This part closes a pump motor's fan end and carries its rear bearing; 3,000 a year. Distances run backward from the frame's rear end, angles from the top toward the terminal box.

- Frame: 168.2 mm outside, bored to 162.8 mm for 7 mm. Rotor's air gap: 0.35 mm.
- Bearing: 6203, 40 mm outside, from -5.9 to 6.1 mm. It must slide against a wave washer 1.9 mm high, 33.2 mm inside, 70 N.
- Radial load: about 100 N.
- Shaft: 16.3 mm across behind the bearing; fan hub from 23 mm.
- Four M5 through bolts at radius 76 mm, at 45, 135, 225 and 315 degrees.
- Fan cowl: inner face at radius 88.9 mm, 4.5 mm holes at 14 mm, at 0, 120 and 240 degrees. Air flows forward outside and through the motor.
- Grease access: cowl notches at 14 and 194 degrees, 8 to 19 mm.
- Damp, 40 °C rooms.

With an air gap of 0.35 mm, the bearing must sit true to the frame. Spigot, shoulder and bearing bore are therefore turned in one chucking. The spigot is 162.75 mm across, 0.05 mm loose.

The small loads and intricate shape suit a die casting in A380: a dish 20 mm deep with a 3.5 mm floor. Four ribs 11 mm high tie the hub to the bolt bosses.

The bore of 40.02 mm lets the bearing slide; the washer rests on a shoulder at 8 mm. Behind it, a grease room is fed by an M6 nipple and emptied by a plugged M8 x 1 port. Ribs enclose both drillings.

Three lugs reach the cowl and leave the air gap open. They are hollow, with 6.4 mm of metal for each M4 thread. Two grooves from behind split the hub's 8 mm wall, as thick die castings turn porous. Three 34 x 14 mm windows let air into the motor.

CAD program (build123d, mm):

```python
"""Rear shield. Carries the floating bearing and the cowl; its origin is on the frame's rear end.

Z runs forward, against the brief's distances; Y is up and X points away from the terminal box.
Angles run from X over the top, and are 90 degrees more than the brief's.
"""

import math
from build123d import *

M4 = (4, 0.7, 3.3)
M6 = (6, 1, 5.0)
M8_FINE = (8, 1, 7.0)
CLEAR_M5 = 5.5
FRAME_D, FRAME_FRONT, FRAME_LONG = 168.2, -3, 232
FRAME_BORE = 162.8
FRAME_SPIGOT_PLAY = 0.05
FRAME_R, FRAME_BACK, SPIGOT_R = FRAME_D / 2, FRAME_FRONT - FRAME_LONG, (FRAME_BORE - FRAME_SPIGOT_PLAY) / 2
REAR_NIPPLE_AT = -12
REAR_NIPPLE_ANGLE = 104
NIPPLE_SEAT = 80.5
NIPPLE_ROOM = 11
TIE_R = 76
CORNERS = (45, 135, 225, 315)
REAR_BEARING, REAR_BEARING_PLAY, REAR_SHOULDER = (17, 24.4, 40, 12, 6.75, 8), 0.02, -8  # 6203; the shoulder from the frame's rear end
WAVE_ID = 33.2
DIE_STOCK = 0.6
DIE_DRAFT = 2.5
POCKET_DRAFT = 3.5
WINDOW_DRAFT = 6
DIE_BLEND = 0.8
NIPPLE_TAPPED = 7.5
REAR_GREASE_WAY = 66.5
RELIEF_ANGLE, RELIEF_TAPPED, RELIEF_BOSS = REAR_NIPPLE_ANGLE + 180, 11, 15  # under the bearing, a plugged way out for old grease
REAR_RELIEF_AT, REAR_RELIEF_WAY, REAR_RELIEF_RIB = -13.5, 69.5, (10.5, 10)  # the last: wide, high
REAR_DEEP, REAR_WALL, REAR_SPIGOT, REAR_HUB_R, REAR_HUB_END, REAR_SHAFT_HOLE = 20, 3.5, 6, 23.5, 7, 17.8
REAR_BOSS, REAR_BOSS_END, REAR_RIB, REAR_RIB_HIGH, REAR_GREASE_RIB = 10.4, -3, 2.6, 11, (7, 9)  # the last: wide, high
REAR_CORED_R, REAR_CORED_WIDE, REAR_CORED_DEEP, REAR_CORED_GAP = 20, 3.2, 9, 22  # the last: degrees to each side of the grease ways
REAR_VENTS, REAR_VENT_R, REAR_VENT = (0, 180, 252), 56, (34, 14)
COWL_AT = -243
COWL_D = 181
COWL_SHEET = 1.52
COWL_DRAFT = 1
COWL_SCREWS, COWL_SCREW_AT, LUG_WIDE = (90, 210, 330), -6, 14
LUG_HOLLOW_R, LUG_TAPPED = 82.4, 10
HANG = (Align.CENTER, Align.CENTER, Align.MAX)


def polar(r, angle):
    return r * math.cos(math.radians(angle)), r * math.sin(math.radians(angle))


def rise(run, angle):
    return run * math.tan(math.radians(angle))


def radial(angle, r, z):
    """A plane on a cylinder about Z that looks outward; its X lies along the shaft."""
    return Plane(origin=(*polar(r, angle), z), x_dir=(0, 0, 1), z_dir=(*polar(1, angle), 0))


def outline(*corners, on=Plane.XZ):
    """A closed sketch through corners (u, v) or (u, v, radius); on XZ these are radius and station."""
    with BuildSketch(on) as sketch:
        Polygon(*[corner[:2] for corner in corners], align=None)
        for u, v, *radius in corners:
            if radius:
                fillet(sketch.vertices().sort_by_distance((u, v, 0))[0], radius[0])
    return sketch.sketch


def tapped(thread, deep, drilled):
    """The room of a tapped hole that runs down Z."""
    with BuildPart() as hole:
        Cylinder(thread[0] / 2, deep, align=HANG)
        Cylinder(thread[2] / 2, drilled, align=HANG)
    return hole.part


def nipple_seat(high, blend=0):
    """The room round a grease nipple; where it is cast, its corner is blended."""
    with BuildPart() as seat:
        revolve(outline((0, 0), (NIPPLE_ROOM / 2, 0, blend) if blend else (NIPPLE_ROOM / 2, 0), (NIPPLE_ROOM / 2, high), (0, high)), Axis.Z)
    return seat.part


def grease_way(deep, blend=0):
    """Seat, thread and drilling under a grease nipple."""
    with BuildPart() as way:
        add(nipple_seat(FRAME_R - NIPPLE_SEAT + 1, blend))
        add(tapped(M6, NIPPLE_TAPPED, deep))
    return way.part


def cowl_seat(angle, inset=0, shift=0):
    """Where a screw bears on the cowl's drafted skirt, or so far within it, with the cowl's rim at the station shift."""
    skirt = radial(angle, COWL_D / 2 + rise(COWL_SCREW_AT, COWL_DRAFT), COWL_SCREW_AT + shift)
    return Plane(skirt.location * Rot(0, -COWL_DRAFT, 0)).offset(-inset)


REAR_SEAT_R, REAR_GREASE_R = (REAR_BEARING[2] + REAR_BEARING_PLAY) / 2, WAVE_ID / 2 - 0.3
REAR_RIM = [(SPIGOT_R - 0.5, REAR_SPIGOT), (SPIGOT_R, REAR_SPIGOT - 0.8), (SPIGOT_R, 0), (COWL_D / 2, 0)]
REAR_BORE = [(REAR_SEAT_R + 0.5, REAR_HUB_END), (REAR_SEAT_R, REAR_HUB_END - 1), (REAR_SEAT_R, REAR_SHOULDER),
             (REAR_SHAFT_HOLE / 2, REAR_SHOULDER), (REAR_SHAFT_HOLE / 2, -REAR_DEEP)]
REAR_NIPPLE, REAR_RELIEF = radial(REAR_NIPPLE_ANGLE, NIPPLE_SEAT, REAR_NIPPLE_AT), radial(RELIEF_ANGLE, FRAME_R, REAR_RELIEF_AT)
LUG_SEATS = [cowl_seat(angle, COWL_SHEET, COWL_AT - FRAME_BACK) for angle in COWL_SCREWS]


def rear_shield_casting():
    """A ribbed dish with air windows and three lugs for the cowl, parted on its shoulder"""
    stock, floor, inner = DIE_STOCK, REAR_WALL - REAR_DEEP, SPIGOT_R - 2.4
    seat, hole, lug = REAR_SEAT_R - stock, REAR_SHAFT_HOLE / 2 - stock, COWL_D / 2 - COWL_SHEET + rise(FRAME_BACK - COWL_AT + stock, COWL_DRAFT)
    with BuildPart() as lugs:
        with BuildSketch(Plane.XY.offset(stock)):
            with PolarLocations(lug - 2, len(COWL_SCREWS), COWL_SCREWS[0]):
                Rectangle(12, LUG_WIDE)
        extrude(amount=2 - REAR_DEEP, taper=1.5)
        revolve(outline((0, stock), (lug, stock), (lug - rise(REAR_DEEP, COWL_DRAFT), stock - REAR_DEEP), (0, stock - REAR_DEEP)), Axis.Z, mode=Mode.INTERSECT)
    with BuildPart() as shield:
        revolve(outline((hole - 0.3, -REAR_DEEP), (FRAME_R - 0.5, -REAR_DEEP, 2.5), (FRAME_R, stock), (SPIGOT_R + stock, stock, stock), (SPIGOT_R + stock - 0.2, REAR_SPIGOT),
                        (inner, REAR_SPIGOT), (inner - 0.8, floor, 2), (REAR_HUB_R + 0.6, floor, 1.5), (REAR_HUB_R, REAR_HUB_END), (seat + 0.2, REAR_HUB_END),
                        (seat - 0.4, REAR_SHOULDER + stock, stock), (REAR_GREASE_R, REAR_SHOULDER + stock), (REAR_GREASE_R - 0.5, floor, 1), (hole, floor)), Axis.Z)
        add(lugs.part)
        fillet(shield.edges(Select.NEW).filter_by(lambda edge: edge.length > LUG_WIDE + 1), DIE_BLEND)
        with BuildSketch(Plane.XY.offset(floor)):  # the lugs are hollow from within
            with PolarLocations(LUG_HOLLOW_R - 5, len(COWL_SCREWS), COWL_SCREWS[0]):
                RectangleRounded(10, LUG_WIDE / 2, 2)
        extrude(amount=REAR_SPIGOT - floor, taper=-1.5, mode=Mode.SUBTRACT)
        with BuildSketch(Plane.XY.offset(REAR_BOSS_END)):  # bolt bosses
            with PolarLocations(TIE_R, len(CORNERS), CORNERS[0]):
                Circle(REAR_BOSS / 2)
        extrude(amount=floor - REAR_BOSS_END - 0.5, taper=-DIE_DRAFT)
        fillet(shield.edges(Select.NEW), DIE_BLEND)
        with BuildSketch(Plane.XY.offset(floor + REAR_RIB_HIGH)):  # their ribs
            with PolarLocations((REAR_HUB_R + TIE_R) / 2 - 1, len(CORNERS), CORNERS[0]):
                Rectangle(TIE_R - REAR_HUB_R, REAR_RIB)
        extrude(amount=-REAR_RIB_HIGH - 0.5, taper=-DIE_DRAFT)
        fillet(shield.edges(Select.NEW), DIE_BLEND)
        for angle, (wide, high), boss in ((REAR_NIPPLE_ANGLE, REAR_GREASE_RIB, NIPPLE_ROOM + 1.5), (RELIEF_ANGLE, REAR_RELIEF_RIB, RELIEF_BOSS)):
            with BuildSketch(Plane.XY.offset(floor + high).rotated((0, 0, angle))) as grease_rib:  # the ribs that hold the grease way and its relief
                with Locations(((REAR_HUB_R + inner) / 2 - 1, 0)):
                    Rectangle(inner - REAR_HUB_R, wide)
                with Locations((inner - NIPPLE_TAPPED / 2, 0)):
                    RectangleRounded(NIPPLE_ROOM, boss, 1)
                fillet(grease_rib.vertices().group_by(Axis.X)[1].sort_by(lambda v: abs(v.Y))[:2], 1)
            extrude(amount=-high - 0.5, taper=-DIE_DRAFT)
            fillet(shield.edges(Select.NEW), DIE_BLEND)
        with BuildSketch(Plane.XY.offset(-REAR_DEEP)):  # the hub is cored out behind the bearing's shoulder
            with BuildLine(mode=Mode.PRIVATE) as groove:
                CenterArc((0, 0), REAR_CORED_R, REAR_NIPPLE_ANGLE + REAR_CORED_GAP, 180 - 2 * REAR_CORED_GAP)
            with PolarLocations(0, 2):
                SlotArc(groove.edge(), REAR_CORED_WIDE)
        extrude(amount=REAR_CORED_DEEP, taper=POCKET_DRAFT, mode=Mode.SUBTRACT)
        fillet(shield.edges(Select.LAST).group_by(Axis.Z)[-1], DIE_BLEND)
        with BuildSketch(Plane.XY.offset(-REAR_DEEP)):
            for angle in REAR_VENTS:
                with PolarLocations(REAR_VENT_R, 1, angle):
                    SlotOverall(*REAR_VENT, rotation=90)
        extrude(amount=REAR_WALL, taper=-WINDOW_DRAFT, mode=Mode.SUBTRACT)
    return shield.part


with BuildPart() as shield:
    add(rear_shield_casting())
    revolve(outline((REAR_RIM[0][0], REAR_HUB_END), *REAR_RIM, (COWL_D / 2, -REAR_DEEP), *REAR_BORE[::-1]), Axis.Z, mode=Mode.INTERSECT)
    with PolarLocations(TIE_R, len(CORNERS), CORNERS[0]):
        Hole(CLEAR_M5 / 2)
    with Locations(*LUG_SEATS):
        Hole(M4[0] / 2, LUG_TAPPED)
    with Locations(REAR_NIPPLE):
        add(grease_way(REAR_GREASE_WAY, DIE_BLEND), mode=Mode.SUBTRACT)
    with Locations(REAR_RELIEF):
        add(tapped(M8_FINE, RELIEF_TAPPED, REAR_RELIEF_WAY), mode=Mode.SUBTRACT)

result = shield.part
```
